The input shaft of a robot's elbow gear is driven by a belt and needs its outer bearing, 15 x 28 x 7 mm, held on the gear's rear face, where belt pull loads it with up to 250 N. Taking that face as z = 0 and outward as positive, the gear has a recess 40 mm across and 2 mm deep with a 24 mm opening in its floor, an 82 mm flange, and eight M4 screw holes on a 74 mm circle, the first at 22.5°, whose screws also fix the gear to the arm. The shaft has an 18 mm collar outside the bearing, and the pulley starts at z = 12. Production is 800 arms a year, with one such joint in each.

The bearing must run true to the gear, so the pilot that enters the 40 mm recess and the 28 mm bearing seat are turned in one chucking. The pilot is 1.8 mm long and ends at z = -1.8, 0.2 mm short of the recess's floor. At 2 mm it would take all the depth that the recess has, and a slightly long one would land on the floor and keep the flange off the gear's face. 250 N on a 28 x 6.8 mm seat is only 1.3 MPa, so 6061-T6 serves and keeps weight off the elbow.

The bearing sits partly sunk, from z = -2 to 5. Its outer ring is caught between the recess's floor and a 2 mm lip in the cap. The lip's 24 mm bore clears the shaft's 18 mm collar by 3 mm all round.

The 82 mm flange matches the gear's and is 4 mm thick. Eight 4.5 mm holes let the gear's own screws hold the cap, so it needs none of its own. Their heads end at z = 8, and the 36 mm nose round the lip at z = 7, both short of the pulley at 12.

CAD program (CadQuery, mm):

```python
"""J3 bearing cap."""

import cadquery as cq

LEAD = 0.5
PLAY = 0.04
CLEAR = {3: 3.4, 4: 4.5, 5: 5.5, 6: 6.6, 8: 9, 10: 11}
J3_UNIT_FLANGE = 82  # diameter
J3_UNIT_BOLTS = (8, 74, 4, 22.5)  # how many, on what diameter, which metric thread, and the first one's angle
J3_UNIT_BACK = 24  # opening
J3_INPUT_BEARING = (15, 28, 7)
J3_CAP, J3_CAP_PILOT, J3_CAP_NOSE = 4, (40, 2), (36, 7)
J3_CAP_GAP = 0.2  # the pilot ends so far short of the recess's floor, so that the flange seats
J3_CAP_LIP = J3_INPUT_BEARING[2] - J3_CAP_PILOT[1]

count, pcd, m, start = J3_UNIT_BOLTS
pilot_height = J3_CAP_PILOT[1] - J3_CAP_GAP

# flange, with the reducer screws
flange = (
    cq.Workplane("XY")
    .circle(J3_UNIT_FLANGE / 2)
    .extrude(J3_CAP)
    .faces("<Z or >Z")
    .edges()
    .chamfer(LEAD)
    .faces(">Z")
    .workplane()
    .polarArray(pcd / 2, start, 360, count)
    .hole(CLEAR[m])
)

# nose and pilot
body = (
    flange.faces(">Z")
    .workplane()
    .circle(J3_CAP_NOSE[0] / 2)
    .extrude(J3_CAP_NOSE[1] - J3_CAP)
    .faces(">Z")
    .edges()
    .chamfer(LEAD)
    .faces("<Z")
    .workplane()
    .circle((J3_CAP_PILOT[0] - PLAY) / 2)
    .extrude(pilot_height)
    .faces("<Z")
    .edges()
    .chamfer(LEAD)
)

# bearing seat and opening
result = (
    body.faces("<Z")
    .workplane()
    .cboreHole(J3_UNIT_BACK, J3_INPUT_BEARING[1], pilot_height + J3_CAP_LIP)
    .faces("<Z")
    .edges(cq.selectors.RadiusNthSelector(0))
    .chamfer(LEAD)
    .faces(">Z")
    .edges(cq.selectors.RadiusNthSelector(0))
    .chamfer(0.3)
)
```
